A motor-driven crank on a leg orthosis must stop at both ends of its travel even when the wearer leans on it. This part is the fixed stop. It stands on the drive housing's back and reaches into a curved slot in the crank.

From the crank's axis and the housing's back face:

- The housing has a round spigot, 85.97 mm across and 6 mm high. At 55 mm radius it has a 10 mm bore, 4 mm deep, that goes on as an M6 thread to 15 mm.
- The slot runs from 41 to 63.5 mm radius, and its floor is 19.5 mm from the back face.
- Rubber-like buffers close the slot's ends. Their flat faces are 50 deg apart, and the crank needs 32 deg of travel.
- Each buffer bears from 44 to 62.5 mm radius and from 1.5 to 19.5 mm height.
- The load is 1,950 N on a buffer at each step.
- Yearly need: 3.

Buffers 50 deg apart and 32 deg of travel leave 18 deg for the dog. I make it a ring sector with flat radial flanks, so that it meets each buffer over its full width and doesn't dig in as a round pin would. It is milled from 7075 bar, spigot first.

It spans 43.05 to 63 mm radius, which covers the buffers' whole width, and is 19 mm high, 0.5 mm short of the slot's floor.

A 9.97 mm spigot, 3.5 mm long, carries the push into the housing. One screw would let the dog turn, so its hollow inner side lies within 0.07 mm of the housing's spigot, which stops it.

The push acts about 10 mm up and tips the dog with 20 N m. Over about 8 mm to its edge, that pulls 2.5 kN on the M6 screw, well below its usual preload. The head lies in a 6.5 mm counterbore, clear of the slot's floor.

The part in OpenSCAD (millimetres):

```openscad
// Crank dog. Bolted to a boss of the drive housing; its hollow side lies against the housing's spigot, which keeps it from turning.
//
// The origin is on the crank's axis, in the housing's back face. The dog reaches down from there, to z = -19, and its spigot points up.

$fn = 96;

CLEAR = 6.6;                        // M6, ISO 273 medium
SLIP = 0.03;                        // comes off each pilot
ANKLE_BOLT_R = 55;
DOG_ARC = 18;
BUFFER_CORNER = 1;
CRANK_DOG = [43.05, 63];
CRANK_DOG_H = 19;
CRANK_DOG_CBORE = [10.5, 6.5];
STOP_SPIGOT = [10, 3.5];
eps = 0.01;

// A hole that goes up from a face that looks down, toward -z.
module drill(place, d, depth) {
    translate([place[0], place[1], place[2] - eps])
        cylinder(d = d, h = depth + eps);
}

// A piece of a ring, with round corners.
module sector(radii, angles, corner) {
    reach = 2 * radii[1];
    offset(r = corner) offset(delta = -corner)
        intersection() {
            difference() {
                circle(r = radii[1], $fn = 360);
                circle(r = radii[0], $fn = 360);
            }
            polygon([
                [0, 0],
                reach * [cos(angles[0]), sin(angles[0])],
                reach * [cos(angles[1]), sin(angles[1])]
            ]);
        }
}

module dog_outline(radii, corner) {
    sector(radii, [-DOG_ARC / 2, DOG_ARC / 2], corner);
}

module dog() {
    at = [ANKLE_BOLT_R, 0, -CRANK_DOG_H];
    difference() {
        union() {
            translate([0, 0, -CRANK_DOG_H])
                linear_extrude(height = CRANK_DOG_H)
                    dog_outline(CRANK_DOG, BUFFER_CORNER);
            translate([ANKLE_BOLT_R, 0, -eps])
                cylinder(d = STOP_SPIGOT[0] - SLIP, h = STOP_SPIGOT[1] + eps);
        }
        drill(at, CLEAR, CRANK_DOG_H + STOP_SPIGOT[1] + eps);
        drill(at, CRANK_DOG_CBORE[0], CRANK_DOG_CBORE[1]);
    }
}

dog();
```
